Needed: 120 a year of a crosshead that pushes a small sprung oven against a sample tube and draws it back over 32 mm.

Datum: drive screw axis; x right, z up, travel horizontal and square to both.
- Two bronze bushes, 12 mm outside and 24 long, run on guide rods at x ±18, z 0. Their ends strike fixed plates at both ends of travel, so nothing else may touch first.
- Drive nut: body 8 mm diameter × 7, flange 18 × 3 on the rear, two M2.5 threads at z ±6.5.
- Two oven posts, 5.85 mm diameter, slide through at z ±17. Their 9 mm springs bear on the front with 9.7 N each. Clips stop the posts at the rear.
- An inductive sensor behind x −19, z −16 must see steel.
- A fan's edge stands at x −28.
- Drive force: 40 N rated, 110 N peak. Warm air from the oven.

All the neighbours run parallel to the travel, so a flat plate with through holes is enough. It is milled from 6061 and anodised, 54 × 46 × 12 mm with 4 mm corners. The half width of 27 mm clears the fan by 1 mm and leaves 3 mm of metal outside each bush.

At 12 mm thick, with the bushes centred, 6 mm of bush stands out on each side. That leaves room for the nut's 3 mm flange and the post clips before the bushes reach their stops.

The bush bores are 11.98 mm for a press fit. The nut has an 8.1 mm bore and two 2.9 mm screw holes. The post holes are 6 mm, so the posts have 0.15 mm of play and the oven can align itself to the tube.

Aluminium is a poor target for the sensor, so a 2.98 mm hole takes a pressed steel pin.

CAD program (build123d, mm):

```python
"""Yoke, drawn about the drive screw's axis with its front face on z = 0: x to the right, y down, z to the rear."""

from functools import cache
from math import cos, radians, sin, tan
from build123d import *

UP = (0, 0, 1)
DOWN = (0, 0, -1)
CLEARANCE = {1.6: 1.8, 2: 2.4, 2.5: 2.9, 3: 3.4, 4: 4.5, 5: 5.5, 6: 6.6}
PRESS = 0.02  # a dowel's hole is reamed so much under


def seats(normal, *points):
    """Places for screws: on the face under the head, with z toward the head."""
    return [Plane(origin=p, z_dir=normal).location for p in points]


def behind(places, depth):
    """The same places, so much further in and turned round: for nuts."""
    return [at * Pos(0, 0, -depth) * Rot(180, 0, 0) for at in places]


def ring(d, count, start=0):
    return [(d / 2 * cos(radians(start + 360 * k / count)), d / 2 * sin(radians(start + 360 * k / count))) for k in range(count)]


def level(normal, z, points):
    return seats(normal, *[(x, y, z) for x, y in points])


NUT = {8: (22, 3.5, 10.2, 11.5, ring(16, 4, 45), 3), 5: (18, 3, 8, 7, ring(13, 2, 90), 2.5)}  # flange, its thickness, body, its length, holes, thread
STEM_D = 6
STOP_PIN = (3, 12)
OVEN_POST_Z = (-17, 17)
ROD_X = (-18, 18)
BUSH = (8, 12, 24)
YOKE = (54, 46, 12)
END_SENSOR = (-19, 16)
OVEN_NUT_SCREWS = level(DOWN, 0, NUT[5][4])
CUT = Mode.SUBTRACT
LOW = (Align.CENTER, Align.CENTER, Align.MIN)
HIGH = (Align.CENTER, Align.CENTER, Align.MAX)


def drill(places, d, depth=8, point=False):
    """Holes from the places inward; point: they end in the drill's cone."""
    with Locations(*places):
        Cylinder(d / 2, depth, align=HIGH, mode=CUT)
    if point:
        with Locations(*behind(places, depth)):
            Cone(d / 2, 0, d / 2 / tan(radians(70)), align=LOW, mode=CUT)


def lead_in(places, d, size=0.5, depth=None):
    with Locations(*places):
        Cone(d / 2, d / 2 + size, depth or size, align=HIGH, mode=CUT)


@cache
def make_yoke():
    width, height, thick = YOKE
    with BuildPart() as yoke:
        with BuildSketch():
            RectangleRounded(width, height, 4)
        extrude(amount=thick)
        for points, d in (([(x, 0) for x in ROD_X], BUSH[1] - PRESS), ([(0, 0)], NUT[5][2] + 0.1)):
            drill(level(UP, thick, points), d, thick)
            lead_in(level(UP, thick, points), d, 0.3)
        drill(level(UP, thick, [END_SENSOR]), STOP_PIN[0] - PRESS, thick)
        drill(level(UP, thick, [(0, z) for z in OVEN_POST_Z]), STEM_D, thick)
        drill(OVEN_NUT_SCREWS, CLEARANCE[2.5], thick)
    return yoke.part


result = make_yoke()
```
